Two arms on a cross tube lift a drive module, and each also tells a switch where the lift stands. One design must serve both; we need 800 a year.

Datum is the axis of the 20 mm tube, to which the arm is fixed. At rest the arm points level toward -x; it swings up by 26°. At x -64 it carries a 16 mm roller, whose 6 mm stud is plain for 8 mm, then threaded M6. The roller pushes up with 413 N. A flat finger resting on the roller's top may sweep over the arm up to 18 mm behind the roller's centre, and must not touch it.

The switches sense steel within 5 mm. Their 17 mm square faces look at the arm's outer side, 10.5 mm from its inner side. One is centred at x 35, z 42 and should be covered at rest, until about 4.5°. The other, at x 44, z 4, should be covered from about 21°.

Everything here lies in one plane, so a laser-cut S235 plate does it, welded to the tube and zinc plated with it. I make it 8 mm thick: that matches the stud's plain length and leaves 2.5 mm of air to the switches, half their range.

Behind the roller the arm is straight for 20 mm and 13 mm high. Its edge is then 1.5 mm below the roller's top, and the finger passes. Further back it widens to a 15 mm radius round the tube. The narrow part's root is the weakest place: 413 × 20 / (8 × 13² / 6) = 37 MPa in bending. The roller's middle stands 10.1 mm beside the plate's, so its load also twists the arm: 413 × 10.1 / (0.235 × 13 × 8²) = 21 MPa of shear. Together that is at most √(37² + 3 × 21²) = 52 MPa, and S235 yields at 235 MPa.

A tail on the far side serves the switches. It stands 137° from the arm, is 52 mm long and ends in a 12 mm radius. At rest its tip lies over the upper switch, and with the arm raised it has swung down to the lower one. Either copy therefore suits either switch. The tube hole has 0.2 mm of play for welding, and the roller's hole is reamed.

The part in build123d (millimetres):

```python
"""Lift arm. The tube's axis is Z. The arm lies along +X, which is the brief's -x; the brief's z is Y here."""

from math import asin, cos, sin
from build123d import *

PLAY = 0.2                                  # of the tube in its hole
ROLLER = (16, 11, 6)                        # CF6 cam follower: outside, width, stud
ARM = 64
ARM_T = 8
ARM_NECK = 20                               # straight behind the roller, where the disc's finger passes over the arm
ROCKER_D = 20
TAIL, TAIL_R, TAIL_TURN = 52, 12, 137       # the tail that covers a switch: length, end radius, angle from the arm


def holes(spots, d):
    """Round holes in the sketch in hand."""
    with Locations(*spots):
        Circle(d / 2, mode=Mode.SUBTRACT)


def link(length, r0, r1):
    """The outline of a lever along +X: round ends joined by tangents."""
    lean = asin((r0 - r1) / length)
    u, v = sin(lean), cos(lean)
    with BuildSketch() as shape:
        Polygon((r0 * u, -r0 * v), (length + r1 * u, -r1 * v), (length + r1 * u, r1 * v), (r0 * u, r0 * v), align=None)
        Circle(r0)
        with Locations((length, 0)):
            Circle(r1)
    return shape.sketch


length = ARM
tip = 6.5
hole = ROLLER[2]
neck = ARM_NECK
tail = True

with BuildPart() as arm:
    with BuildSketch():
        add(link(length - neck, ROCKER_D / 2 + 5, tip))
        if neck:
            with Locations((length - neck / 2, 0)):
                SlotCenterToCenter(neck, 2 * tip)
        if tail:
            add(link(TAIL, ROCKER_D / 2 + 5, TAIL_R), rotation=TAIL_TURN)
        holes([(0, 0)], ROCKER_D + PLAY)
        holes([(length, 0)], hole)
    extrude(amount=ARM_T)

result = arm.part
```
